Closes the rear of an arm joint over its drive board, and comes off for service. 150 a year.

Datum: joint axis at the housing's end face, z away from the housing.

- Housing: 122 mm across, with a 116 mm register 6 mm deep.
- Three bosses in it at z -6, on a radius of 52 mm, 120° apart, with M3 threads 10 mm long.
- Board and plugs: within 88 mm diameter, up to z 24.
- A white marking disc, 84 mm across and 1.5 mm thick, is to lie flush in the outer face.
- People work beside the arm: no sharp rims, no proud screw heads. Wiped daily.

Deep screw posts inside a rounded shell, 150 times a year, are quickly printed in PA12; the cap is then smoothed and painted. It also insulates above the board.

The hollow is 113 mm across and ends at z 26, 2 mm past the tallest plug. A lip of 115.5 mm reaches 4 mm into the register and centres the cap.

Three 11 mm posts run down to the bosses. They pass the board with 2.5 mm to spare and take the clamping force, so the rim keeps a 0.3 mm gap and isn't squeezed. M3 x 30 screws sit in 6 mm bores, their seats 12 mm below the face, and enter the threads by 7 mm.

The outer rim has a 9 mm radius for the people beside it. The disc's recess is 84.6 mm across and 1.5 mm deep, and leaves 1.5 mm of floor.

The model, in OpenSCAD:

```openscad
// Large cap. Here z = 0 lies 46 mm inside the housing's end face, and z points into the housing: the brief's z is -46 - z.

$fn = 192;
eps = 0.01;

CLEAR = 3.4;  // M3

d = 122;
rear = -46;  // the parting between housing and cap
top = -75;
rim = 9;
disc = 84;
register = 116;
boss_z = -40;
boss_r = 52;
boss_d = 11;
boss_turn = 60;
cap_screw = 30;

CAP_WALL = 2.5;
DISC_T = 1.5;

inside = d - 2 * CAP_WALL;
play = 0.5;
cap_screw_z = boss_z + 7 - cap_screw;

// A turned piece from z0 up to z1, its lower edge rounded by r.
module spin(d, z0, z1, r) {
    rotate_extrude()
        hull() {
            translate([0, z0]) square([d / 2 - r, z1 - z0]);
            translate([0, z0 + r]) square([d / 2, z1 - z0 - r]);
            translate([d / 2 - r, z0 + r]) circle(r);
        }
}

module room(z1) {
    spin(register - play, top + CAP_WALL, z1, rim - CAP_WALL);
}

module boss_places() {
    for (k = [0:2])
        rotate([0, 0, boss_turn + k * 120])
            translate([boss_r, 0, 0])
                children();
}

module shell() {
    difference() {
        union() {
            spin(d, top, rear - 0.3, rim);
            room(rear + 4);  // lip in the housing's register
        }
        spin(inside - 4, top + 3, 0, 5);
    }
}

module screw_posts() {
    intersection() {
        boss_places()
            translate([0, 0, top])
                cylinder(d = boss_d, h = boss_z - top);
        room(boss_z + eps);
    }
}

module screw_hole() {
    translate([0, 0, cap_screw_z - 20])
        cylinder(d = 6, h = 20);
    translate([0, 0, cap_screw_z - eps])
        cylinder(d = CLEAR, h = cap_screw + eps);
}

difference() {
    union() {
        shell();
        screw_posts();
    }
    boss_places() screw_hole();
    translate([0, 0, top - eps])
        cylinder(d = disc + 0.6, h = DISC_T + eps);
}
```
